Job: keep a small window pressed into a vacuum lid, and carry a wafer sensor's brackets.

Coordinates from the port's axis, heights from the lid's top face:
- Lid threads: four M4, 13 mm deep, on a 56 circle at 45°.
- Glass: 40 mm across, its top 0.5 below the lid. Metal must not touch it.
- A rubber O-ring, 27 bore x 5 cord, lies on the glass and needs 24% squeeze. It pushes up with 550 N. It must stay in the flange during fitting.
- Brackets: M3 at x = −20 or +20, y = ±7.5, since customers want either hand. A cable mount takes M3 at (0, 28) or (0, −28). The longest M3 screw reaches 5.5 mm into you.
- The sensor needs a 22 mm clear view.
- Another plate passes over at 15 mm height; stay below 12, screw heads included, and within 40 mm of the axis.

A plug on a bracket is pushed with 50 N, 21 mm above your top. Yearly need: 200.

Six small threads and a precise recess decide this piece. It is turned from 6061-T6, then drilled and tapped.

Squeezing the 5 mm cord by 24% needs 3.8 of height. The sunk glass gives 0.5, so the recess is 3.3 deep. At 36.6 across it grips the O-ring by 0.4 in diameter.

The flange is 8 thick, so the M3 threads can go right through and a screw reaching 5.5 still ends above the lid. The M4 heads sink into counterbores 4.3 deep, with 3.7 of metal under them. They lie below the top face, out of the way of the plate above.

The M3 holes are mirrored about both axes, so one flange serves either hand. The four bracket threads lie 21.4 from the axis, which leaves 1.6 of wall to the recess. An outside of 70 leaves 3 beyond the counterbores, and the 24 opening clears the sensor's view.

The model, in CadQuery:

```python
"""Small flange."""

from math import cos, radians, sin
import cadquery as cq

CLEAR = {2: 2.4, 2.5: 2.9, 3: 3.4, 4: 4.5, 5: 5.5, 6: 6.6}


def four(x, y):
    return [(-x, -y), (x, -y), (x, y), (-x, y)]


def circle_of(pcd, count, start):
    angles = [radians(start + 360 * i / count) for i in range(count)]
    return [(pcd / 2 * cos(a), pcd / 2 * sin(a)) for a in angles]


SMALL = dict(d=70, t=8, edge=0.7, aperture=24,
             cushion=27, m=4, screws=circle_of(56, 4, 45), sink_d=8, sink_h=4.3)
CUSHION_CORD = 5
SQUEEZE = 0.24
CUSHION_H = CUSHION_CORD * (1 - SQUEEZE)
GLASS_SUNK = 0.5
RECESS_H, FLANGE_LIP, UNDERCUT = CUSHION_H - GLASS_SUNK, 1.7, 1
CUSHION_GRIP = 0.4  # keeps the cushion in its flange while that is lowered
BRACKET_SCREW_X, BRACKET_SCREW_Y, TIE_SCREW_Y = 20, 7.5, 28
SMALL_TAPS = four(BRACKET_SCREW_X, BRACKET_SCREW_Y) + [(0, TIE_SCREW_Y), (0, -TIE_SCREW_Y)]  # for either hand


def recess_d(port):
    return port["cushion"] + 2 * CUSHION_CORD - CUSHION_GRIP


port = SMALL
taps = SMALL_TAPS
m = 3

disc = (
    cq.Workplane("XY")
    .circle(port["d"] / 2)
    .extrude(port["t"])
    .faces(">Z")
    .edges()
    .chamfer(port["edge"])
    .faces(">Z")
    .workplane(origin=(0, 0, 0))
    .hole(port["aperture"])
)
undercut = cq.Workplane("XY").circle(port["aperture"] / 2 + UNDERCUT).extrude(port["t"] - FLANGE_LIP)
recess = cq.Workplane("XY").circle(recess_d(port) / 2).extrude(RECESS_H)
disc = (
    disc.cut(undercut)
    .cut(recess)
    .faces(">Z")
    .workplane(origin=(0, 0, 0))
    .pushPoints(port["screws"])
    .cboreHole(CLEAR[port["m"]], port["sink_d"], port["sink_h"])
    .faces(">Z")
    .workplane(origin=(0, 0, 0))
    .pushPoints(taps)
    .hole(m)
)

result = disc
```
